Two of these hold a camera's dovetail plate down on a flat seat, one along each side, and release it for sliding when their screws are loosened; the camera with its plate weighs 1.4 kg and sees 10 g in a landing. Measured from the middle of the seat, the plate's edge stands upright at x = 19 mm to a height of 1.5 mm, leans in at 45° to x = 14.5 at 6 mm, and rises upright again to 10 mm, where a wider block overhangs it. M4 screws come up through the seat at x = 24, y = ±29 and reach 8 mm above it, the seat itself is 68 mm long and ends at x = 32, and 400 jaws are needed a year.

If the jaw lay flat on the seat, its screws would press it on the seat and not on the dovetail. So it stands on a heel, 3 mm wide at its outer edge, and the rest is lifted 0.8 mm. Tightening rocks it inward, and its 45° flank presses the plate down and toward the middle.

Two M4 screws at 1 N m pull with about 2.5 kN, 5.5 mm inside the heel. By the lever, and without friction, that leaves about 0.9 kN downward on each side. The camera at 10 g pulls with 137 N.

The jaw is 8 mm high, which clears the overhanging block by 2 mm and gives the screws 7 mm of thread. Its nose stays 0.5 mm off the plate's upright neck. It uses the seat's whole 68 mm, to spread the pressure along the flank. I mill it from 6061: heel and underside first, the flank with a chamfer cutter, then the top.

The part in FreeCAD (millimetres):

```python
"""Camera jaw."""

import FreeCAD as App
import Part
from FreeCAD import Vector

DOVE_W = 38
DOVE_LAND = 1.5
JAW_X, JAW_OUT, JAW_L, JAW_H, JAW_SCREW_Y, JAW_HEEL, JAW_LIFT, JAW_NOSE = 24, 31, 68, 8, 29, 3, 0.8, 15

JAW_FLANK_AT = DOVE_W / 2 + DOVE_LAND - 0.04  # x + z along its flank, which is drawn as it presses on the dovetail's
JAW_SCREWS = [(JAW_X, -JAW_SCREW_Y), (JAW_X, JAW_SCREW_Y)]


def jaw(hole):
    """It rocks on its heel, so that its screws press the flank down on the dovetail."""
    section = [(JAW_OUT, 0), (JAW_OUT, JAW_H), (JAW_NOSE, JAW_H), (JAW_NOSE, JAW_FLANK_AT - JAW_NOSE), (JAW_FLANK_AT - JAW_LIFT, JAW_LIFT),
               (JAW_OUT - JAW_HEEL, JAW_LIFT), (JAW_OUT - JAW_HEEL, 0)]
    points = [Vector(x, -JAW_L / 2, z) for x, z in section]
    part = Part.Face(Part.makePolygon(points + points[:1])).extrude(Vector(0, JAW_L, 0))
    for x, y in JAW_SCREWS:
        part = part.cut(Part.makeCylinder(hole / 2, JAW_H, Vector(x, y, 0)))
    return part


result = jaw(4)
Part.show(result)
```
